An air cylinder with 50 mm of internal travel must stop at 35. This part takes up the difference at the front end.
- It sits on a pilot of the front cover, 21.04 across and 4 long, and must not drop off while the cover is fitted.
- The cylinder bore round it is 32. Air for the front chamber passes along it, fed by a 3.5 mm drilling.
- A 14 mm piston rod runs through it.
- A urethane ring on the piston, 20.7 to 28.8 across at its face, strikes its free end with up to 2.5 kN. A 20 mm hub inside that ring must find room.
- 10,000 a year, greased air at up to 10 bar.

The travel fixes the length at 50 - 35 = 15 mm. A plain tube does the rest, turned from 6061-T6 tube, parted off, faced and anodised.

The bore is 21, a 0.04 press on the pilot before coating. It also clears the 20 mm hub by 0.5 all round, so only urethane touches the end.

The outside is 30. That leaves a 1 mm gap in the bore, or 97 mm², ten times the area of the feed. After its 0.4 chamfers the end face still reaches 29.2 across and backs the urethane to its edge. On the ring that the urethane covers, the stop load gives 2,500 / 278 = 9 MPa.

Both ends are alike, so it can't be fitted the wrong way round.

The part in CadQuery (millimetres):

```python
"""Spacer."""

import cadquery as cq

EDGE = 0.4
SPACER_OD, SPACER_ID, SPACER_L = 30, 21, 15  # cuts the body's 50 mm of travel to the stroke

spacer = (
    cq.Workplane("XY")
    .circle(SPACER_OD / 2)
    .circle(SPACER_ID / 2)
    .extrude(SPACER_L)
    .edges("%CIRCLE")
    .chamfer(EDGE)
)

result = spacer
```
